The actuator that works a robot's gripper pushes and pulls with 1,500 N, and this pin anchors its rear eye in the forearm. The eye is 20 mm wide with a 12.05 mm hole, and other parts hold it midway between two 5 mm aluminium cheeks whose inner faces are 60 mm apart. Each cheek has a 9 mm hole on the pin's axis. Nothing turns here in use, but the pin must have no end play, must also hold the cheeks at their distance, and may stand out no more than 6 mm beyond each cheek. Rain can reach it. Sixty a year, one in each robot.

The pin does two jobs, as anchor and as distance piece. Its body is 11.98 mm in diameter and exactly 60 mm long, so its shoulders set the cheeks apart. At each end an 8.96 mm spigot stands in the cheek's hole and takes the thrust: 750 N on 9 × 4.7 mm is 18 MPa.

The spigots end 0.3 mm inside the cheeks' outer faces. An M6 screw with a washer in each end therefore clamps the cheek against the shoulder, not the washer against the spigot. The threads are 16 mm deep and stop short of the middle, where bending is worst. There the solid section sees 750 × (32.5 − 5) / 169 = 122 MPa.

It is turned from stainless 303 bar and passivated, as plating would eat into the close fits.

CAD program (build123d, mm):

```python
"""Grip actuator pin. Its spigots stand in the cheeks and take the thrust."""

from build123d import *

PIN_D = 12
ARM_HALF = 35
ARM_T = 5
ARM_IN = ARM_HALF - ARM_T
GRIP_PIN_THREAD = 16
GRIP_PIN_SEAT = 9


def outline(*corners):
    """A closed outline; a corner's third number rounds it."""
    with BuildSketch() as sketch:
        Polygon(*[c[:2] for c in corners], align=None)
        for corner in corners:
            if len(corner) > 2:
                fillet(sketch.vertices().sort_by_distance(corner[:2])[0], corner[2])
    return sketch.sketch


def broken(section):
    """A half section (r, z) with its square corners chamfered by their third number; a negative one is a fillet's radius."""
    points = []
    for before, corner, after in zip(section[-1:] + section[:-1], section, section[1:] + section[:1]):
        here = Vector(corner[:2])
        if len(corner) > 2 and corner[2] > 0:
            points += [tuple(here + (Vector(p[:2]) - here).normalized() * corner[2])[:2] for p in (before, after)]
        else:
            points.append((*corner[:2], *[-r for r in corner[2:]]))
    return points


def turned(section):
    return Plane.XZ * outline(*broken(section))


GRIP_PIN_END = ARM_HALF - 0.3
GRIP_PIN_HALF = [(PIN_D / 2 - 0.01, ARM_IN, 0.3), (GRIP_PIN_SEAT / 2 - 0.02, ARM_IN), (GRIP_PIN_SEAT / 2 - 0.02, GRIP_PIN_END, 0.3), (3, GRIP_PIN_END),
                 (3, GRIP_PIN_END - GRIP_PIN_THREAD), (0, GRIP_PIN_END - GRIP_PIN_THREAD)]
GRIP_ACTUATOR_PIN = GRIP_PIN_HALF + [(c[0], -c[1], *c[2:]) for c in GRIP_PIN_HALF[::-1]]
section = GRIP_ACTUATOR_PIN

with BuildPart() as piece:
    revolve(turned(section), Axis.Z)

result = piece.part
```
